We need the body of a robot's wrist, 100 a year. It swings 120° each way between two prongs 85 mm apart, whose slot ends 117 behind the bend axis, and it houses the tool's motor. Datum: where bend axis and tool axis cross; "right" is the driven side.

- Right: a gear flange, 42 diameter, seats 29 out; six M3 on 35, driven from inside. The fixed gear case round it, 64 diameter outside and 47 inside, reaches in to 30 out.
- Left: a 40 × 52 × 7 bearing, outer face 41 out, on a hollow journal that brings in the motor's leads.
- Front: the tool drive's plate, 80 diameter, seats 57 ahead; pilot 62, 3 long; six M4 on 72.
- Motor: 40 square, 54 across its corners, from 54 ahead to 43 behind; its plugs face left and reach 26.5 off the axis.
- Left face: a 4 mm zeroing pin, 18 behind and 31 below the bend axis.

Loads: 34 N m peak about the bend axis; 150 N at 120 ahead. Indoors, dusty.

Two crossing hollow barrels with a web inside are a job for a cored casting. At this volume that means sand and A356, bored afterwards from both sides and the front.

The cross barrel is 84 in diameter and 82 wide, so it clears each prong by 1.5 mm. The tail is 68 outside and 58 inside. That gives 5 mm walls and 2 mm round the motor's corners. It ends 72 behind the axis, closed and well rounded, 45 short of the slot's end.

The gear flange sits on a 5.5 mm web, in a low rim that centres it. A recess of 66 round it clears the fixed case. The six M3 go in from the left: the 48 mm bore behind the bearing's seat is wide enough for heads on a circle of 35, and the same bore later takes the leads.

In front, an 80 mm collar gives the M4 threads 11 mm of depth.

The model, in CadQuery:

```python
"""Wrist housing."""

import math
import cadquery as cq

HAND_L = 120
WALL = 5
TIGHT = 0.02
SMALL_PILOT = 2
LEAD_IN = 0.5
THREAD_PITCH = {3: 0.5, 4: 0.7, 5: 0.8, 6: 1, 8: 1.25, 10: 1.5, 12: 1.75}
CLEAR = {3: 3.4, 4: 4.5, 5: 5.5, 6: 6.6, 10: 11}
SUPPORT_BEARING = (40, 52, 7)
NOSE_D = 64
COLLAR_D = 80
COLLAR_PCD = 72
NOSE_PLATE_Z, MOTOR_6_Z, NOSE_PILOT_D = -57, -60, 62
FLANGE_Z = 6
BEND_X, BEND_FLANGE_D, BEND_FLANGE_Z, BEND_FLANGE_PCD, PILOT_RIM_D = 23, 42, -6, 35, 46
WRIST_R, WRIST_X, WRIST_TAIL, WRIST_BORE = 42, 41, (68, 72), 58
WRIST_WEB_X = 23.5
ZERO_PIN = (4, 8)
BEND_ZERO_ANGLE = 60

WRIST_FRONT = HAND_L - FLANGE_Z + NOSE_PLATE_Z


def across(x):
    """A workplane square to the bend axis, facing +x."""
    return cq.Workplane("YZ", origin=(x, 0, 0))


def polar(radius, angle):
    return radius * math.cos(math.radians(angle)), radius * math.sin(math.radians(angle))


def lead_in(diameter, mouth, inward):
    """The cone at the mouth of a bore."""
    return cq.Workplane(
        obj=cq.Solid.makeCone(
            diameter / 2 + LEAD_IN, diameter / 2, LEAD_IN, cq.Vector(*mouth), cq.Vector(*inward)
        )
    )


wrist_face = cq.Workplane("XZ", origin=(0, -WRIST_FRONT, 0))

tail_d, tail_l = WRIST_TAIL
wrist_skin = (
    cq.Workplane("XZ")
    .circle(tail_d / 2)
    .extrude(-tail_l)
    .faces(">Y")
    .edges()
    .fillet(14)
    .union(across(-WRIST_X).circle(WRIST_R).extrude(2 * WRIST_X))
    .union(
        cq.Workplane("XZ", origin=(0, -WRIST_FRONT, 0))
        .circle(COLLAR_D / 2)
        .extrude(-WRIST_FRONT)
    )
    .edges()
    .filter(lambda e: e.geomType() not in ("LINE", "CIRCLE") and e.Center().y > 0)
    .fillet(3)
)

wrist_room = (
    cq.Workplane("XZ", origin=(0, -WRIST_FRONT, 0))
    .circle(WRIST_BORE / 2)
    .extrude(-(WRIST_FRONT + tail_l - WALL))
    .faces(">Y")
    .edges()
    .fillet(9)
    .cut(across(WRIST_WEB_X).circle(NOSE_D / 2 + 6).extrude(WRIST_X))  # web for the gear flange
)

web = BEND_X - BEND_FLANGE_Z
bearing_d = SUPPORT_BEARING[1] - TIGHT
zero_y, zero_z = polar(COLLAR_PCD / 2, -BEND_ZERO_ANGLE)

wrist = (
    wrist_skin.cut(wrist_room)
    # nose pilot and collar threads, each drilled three pitches deeper
    .copyWorkplane(wrist_face)
    .circle(NOSE_PILOT_D / 2)
    .cutBlind(-(NOSE_PLATE_Z - MOTOR_6_Z + 1))
    .cut(lead_in(NOSE_PILOT_D, (0, -WRIST_FRONT, 0), (0, 1, 0)))
    .copyWorkplane(wrist_face)
    .polarArray(COLLAR_PCD / 2, 30, 360, 6)
    .circle(4 / 2)
    .cutBlind(-11)
    .copyWorkplane(wrist_face)
    .polarArray(COLLAR_PCD / 2, 30, 360, 6)
    .circle((4 - THREAD_PITCH[4]) / 2)
    .cutBlind(-(11 + 3 * THREAD_PITCH[4]))
    # gear side
    .copyWorkplane(across(WRIST_X))
    .circle(NOSE_D / 2 + 1)
    .cutBlind(-(WRIST_X - web))
    .union(across(web).circle(PILOT_RIM_D / 2).extrude(SMALL_PILOT))
    .copyWorkplane(across(web + SMALL_PILOT))
    .circle(BEND_FLANGE_D / 2)
    .cutBlind(-SMALL_PILOT)
    .cut(lead_in(BEND_FLANGE_D, (web + SMALL_PILOT, 0, 0), (-1, 0, 0)))
    .copyWorkplane(across(web))
    .polarArray(BEND_FLANGE_PCD / 2, 30, 360, 6)
    .circle(CLEAR[3] / 2)
    .cutBlind(-(web - WRIST_WEB_X))
    # support bearing side
    .copyWorkplane(across(-WRIST_X))
    .circle(bearing_d / 2)
    .cutBlind(SUPPORT_BEARING[2])
    .cut(lead_in(bearing_d, (-WRIST_X, 0, 0), (1, 0, 0)))
    .copyWorkplane(across(-WRIST_X))
    .circle(SUPPORT_BEARING[1] / 2 - 2)
    .cutBlind(WRIST_X - 10)
    .copyWorkplane(across(0))
    .circle(BEND_FLANGE_D / 2)
    .cutBlind(WRIST_WEB_X)
    .copyWorkplane(across(-WRIST_X))
    .pushPoints([(zero_y, zero_z)])
    .circle(ZERO_PIN[0] / 2)
    .cutBlind(ZERO_PIN[1])
)

result = wrist
```
